The idler of a 16 mm toothed belt must move 5 mm either way along the belt to tension it, then be locked. Taking the idler's axis as datum, the part lies on a flat aluminium face 20 mm from the belt's middle, over two M6 threads 36 and 58 mm toward the drive; the idler's bearings and sleeves are clamped by one M6 screw on a seat 12 mm from the belt's middle, and an M4 screw in a fixed lug, 4 mm above the face, pulls from the side away from the drive. With the idler midway in its travel, the lug begins 34 mm from its axis and the screw's tip lies 16 mm from it. The two runs pull with 820 N together at rest and up to 1230 N at peak drive; 30 are needed a year, for a clean measuring room.

Belt middle to face is 20 mm and belt middle to idler seat is 12 mm, which leaves a flat bar 8 mm thick. Steel suits it: two threads in so thin a bar carry the belt's whole pull.

The bar is 100 x 28 mm, milled, drilled, tapped and zinc-plated. Two slots, 6.6 mm wide and 16.6 mm long, give the 5 mm of movement each way over the fixed screws. Beside a slot the section is 21.4 x 8 mm, where 1230 N makes 7 MPa by its push alone. But the belt acts 16 mm above the bar's middle and tends to lift the idler's end off the face; this bends the bar with 19.7 N m and adds 86 MPa. The sum of 93 MPa is well under the 235 MPa at which mild steel S235 yields.

The idler's M6 thread goes right through the bar. The M4 thread enters the end face, 26 mm from the idler's axis, and is 16.4 mm deep, so the screw still has room when the slide is drawn fully back. It has 2 mm of steel above and below. At 820 N the M4 screw sees about 93 MPa while it tensions the belt; after that the two M6 screws lock the slide.

CAD program (build123d, mm):

```python
"""Idler slide."""

import math
from dataclasses import dataclass, replace
from itertools import product as combinations
from build123d import *

RIGHT, BACK, UP = Vector(1, 0, 0), Vector(0, 1, 0), Vector(0, 0, 1)
LEFT = -RIGHT
CUT = Mode.SUBTRACT


@dataclass(frozen=True)
class Drive:
    """The sizes of a belt drive and its idler. z runs along the shaft, from the middle of the long belt."""
    prefix: str
    pitch: float
    belt_w: float
    belt_t: float
    tooth: tuple  # width at the tip, height
    pulley_teeth: int
    pulley_d: float
    flange_d: float
    pinion_teeth: int
    wheel_teeth: int
    centres: float
    motor_shaft_d: float
    bearing: int
    collar_d: float
    key: tuple  # width, length, depth in the shaft
    housing_x: tuple
    housing_y: tuple
    housing_z: tuple
    step_x: float
    idler_bearing: int
    idler_gap: float
    sleeve: tuple  # diameter and length of its collar
    slide_x: tuple
    slide_w: float
    slide_t: float
    lug: tuple  # thickness, width
    clamp: tuple  # length, width, thickness

    def piece(self, name):
        return self.prefix + name.lower() if self.prefix else name

    @property
    def belt_back(self):
        return self.pulley_d / 2 + self.belt_t

    @property
    def pulley_w(self):
        return self.belt_w + 6

    @property
    def rise(self):
        return -self.housing_y[0]

    @property
    def top(self):
        return self.housing_z[1]

    @property
    def motor_face(self):
        return self.top - MOTOR_WALL

    @property
    def motor_flat(self):
        return self.motor_shaft_d / 2 - 0.5

    @property
    def wheel_z(self):
        return self.top + WHEEL_LIFT, self.top + WHEEL_LIFT + WHEEL_W

    @property
    def key_z(self):
        return 0, self.top + (WHEEL_LIFT + WHEEL_W) / 2

    @property
    def shaft_d(self):
        return BEARINGS[self.bearing][0]

    @property
    def bearing_z(self):
        """Where the two bearings begin."""
        return self.housing_z[0] + BEARING_SHOULDER, self.top - BEARINGS[self.bearing][2]

    @property
    def spacer_l(self):
        return self.bearing_z[1] - self.bearing_z[0] - BEARINGS[self.bearing][2]

    @property
    def cap_w(self):
        return BEARINGS[self.bearing][1] + 11

    @property
    def idler_half(self):
        return self.idler_gap / 2 + BEARINGS[self.idler_bearing][2]

    @property
    def slide_z(self):
        top = -self.idler_half - self.sleeve[1]
        return top - self.slide_t, top


BEARINGS = {6000: (10, 26, 8, 15.1), 6003: (17, 35, 10, 22.8), 6202: (15, 35, 11, 21.4), 6204: (20, 47, 14, 28.6)}  # bore, outside, width, inner ring
LIGHT = Drive("", pitch=5, belt_w=16, belt_t=1.5, tooth=(2.5, 1.2), pulley_teeth=25, pulley_d=38.6, flange_d=46,
              pinion_teeth=15, wheel_teeth=120, centres=99, motor_shaft_d=8, bearing=6202, collar_d=20, key=(5, 14, 3),
              housing_x=(-130, 42), housing_y=(-65, 31), housing_z=(14, 66), step_x=-56,
              idler_bearing=6000, idler_gap=0, sleeve=(14, 4), slide_x=(-26, 74), slide_w=28, slide_t=8, lug=(12, 30), clamp=(45, 36, 8))
HEAVY = Drive("Y ", pitch=10, belt_w=50, belt_t=2, tooth=(5, 2.5), pulley_teeth=16, pulley_d=49.1, flange_d=56,
              pinion_teeth=20, wheel_teeth=160, centres=129, motor_shaft_d=10, bearing=6204, collar_d=26, key=(6, 18, 3.5),
              housing_x=(-160, 52), housing_y=(-82, 36), housing_z=(31, 90), step_x=-70,
              idler_bearing=6003, idler_gap=30, sleeve=(22, 5), slide_x=(-36, 84), slide_w=36, slide_t=12, lug=(14, 38), clamp=(70, 78, 12))
WHEEL_LIFT = 6
WHEEL_W = 18
BEARING_SHOULDER = 3
MOTOR_WALL = 8
SLIDE_PLAY = 5
METRIC = {3: (0.5, 3.4, 5.5, 2.5), 4: (0.7, 4.5, 7, 3), 5: (0.8, 5.5, 8.5, 4), 6: (1, 6.6, 10, 5), 8: (1.25, 9, 13, 6),
          10: (1.5, 11, 16, 8), 12: (1.75, 13.5, 18, 10), 20: (2.5, 22, 30, 17)}
SPACER_STUD = 7
DRILL_POINT = 1 / math.tan(math.radians(59))


def pm(a):
    return -a, a


def middle(span):
    return (span[0] + span[1]) / 2


def grid(x, y, z):
    """All points that the given values, or lists of values, make."""
    return [Vector(p) for p in combinations(*(v if isinstance(v, (tuple, list, range)) else (v,) for v in (x, y, z)))]


def frame(origin, z=UP, x=None):
    return Plane(origin=origin, x_dir=x, z_dir=z).location


def point(place, p=(0, 0, 0)):
    return (place * Pos(Vector(p))).position


def turned(place, way):
    return point(place, way) - place.position


@dataclass(frozen=True)
class Screws:
    """Screws of one joint. The points lie on the tapped piece; way leads to the heads, over a spacer of length stand and through grip."""
    m: float
    length: float
    grip: float
    way: Vector
    points: list
    button: bool = False
    stand: float = 0

    def at(self, place):
        return replace(self, way=turned(place, self.way), points=[point(place, p) for p in self.points])

    def frames(self, height=0):
        return [frame(p + self.way * height, self.way) for p in self.points]

    @property
    def depth(self):
        return (SPACER_STUD if self.stand else self.length - self.grip) + 2 * METRIC[self.m][0]


SLIDE_FEET = {d: Screws(m, length, d.slide_t, UP, grid(xs, 0, d.slide_z[0])) for d, m, length, xs in ((LIGHT, 6, 16, (36, 58)), (HEAVY, 8, 25, (42, 66)))}
AXLE_SCREW = {d: Screws(m, length, -2 * d.slide_z[1], UP, grid(0, 0, d.slide_z[1]), button=d is LIGHT) for d, m, length in ((LIGHT, 6, 30), (HEAVY, 10, 70))}
TENSION_SCREW = {d: Screws(m, length, grip, LEFT, grid(d.slide_x[0], 0, middle(d.slide_z))) for d, m, length, grip in ((LIGHT, 4, 30, 20), (HEAVY, 6, 40, 25))}


def rounds(d, span, places=(Pos(),), mode=Mode.ADD):
    """Cylinders from span[0] to span[1] along the z of each place."""
    with Locations(*(p * Pos(0, 0, middle(span)) for p in places)):
        Cylinder(d / 2, abs(span[1] - span[0]), mode=mode)


def outline(points):
    return Face(Wire.make_polygon([Vector(p) for p in points]))


def rounded(face, radius, points=None):
    """The face with its corners, or those nearest to the points, rounded."""
    corners = face.vertices()
    return face.fillet_2d(radius, [corners.sort_by_distance(Vector(p))[0] for p in points] if points else corners)


def prism(face, axis, span, mode=Mode.ADD):
    """A section drawn in (y, z), (x, z) or (x, y), run along x, y or z over span."""
    plane, way = {"x": (Plane.YZ, RIGHT), "y": (Plane.XZ, BACK), "z": (Plane.XY, UP)}[axis]
    extrude(Pos(way * span[0]) * (plane * face), span[1] - span[0], dir=way, mode=mode)


def turning(profile):
    """The solid that a profile in (radius, z) makes about z."""
    return Solid.revolve(Plane.XZ * (profile if isinstance(profile, Face) else outline(profile)), 360, Axis.Z)


def drilled(d, depth, places):
    """Blind holes that end in the drill's point."""
    with Locations(*places):
        add(turning([(0, 0), (d / 2, 0), (d / 2, -depth), (0, -depth - d / 2 * DRILL_POINT)]), mode=CUT)


def tap_drill(m, pitch=None):
    return round(m - (pitch or METRIC[m][0]) + 0.01, 1)


def tapped(screws, through=None):
    """The threads of a pattern: right through a wall, or blind with the core hole running on."""
    rounds(screws.m, (-(through or screws.depth), 0), screws.frames(), CUT)
    if not through:
        drilled(tap_drill(screws.m), screws.depth + 2 * METRIC[screws.m][0], screws.frames())


def band(r0, r1, centres):
    """The face inside a belt round two wheels, at x = 0 and x = centres."""
    lean = (r0 - r1) / centres
    out = [Vector(lean, s * math.sqrt(1 - lean * lean)) for s in (1, -1)]
    a, b = [n * r0 for n in out], [Vector(centres, 0) + n * r1 for n in out]
    return Face(Wire([Edge.make_three_point_arc(a[0], (-r0, 0), a[1]), Edge.make_line(a[1], b[1]),
                      Edge.make_three_point_arc(b[1], (centres + r1, 0), b[0]), Edge.make_line(b[0], a[0])]))


def oblong(x, y, radius=0):
    face = outline([(x[0], y[0]), (x[1], y[0]), (x[1], y[1]), (x[0], y[1])])
    return rounded(face, radius) if radius else face


def slot(x, y, w):
    return Pos(x[0], y) * band(w / 2, w / 2, x[1] - x[0])


def less(face, *others):
    return face.cut(*others).faces()[0]


d = LIGHT

slots = [slot((p.X - SLIDE_PLAY, p.X + SLIDE_PLAY), 0, METRIC[SLIDE_FEET[d].m][1]) for p in SLIDE_FEET[d].points]
with BuildPart() as slide:
    prism(less(oblong(d.slide_x, pm(d.slide_w / 2), 3), *slots), "z", d.slide_z)
    tapped(AXLE_SCREW[d], d.slide_t)
    tapped(replace(TENSION_SCREW[d], length=TENSION_SCREW[d].length + SLIDE_PLAY))

result = slide.part
```
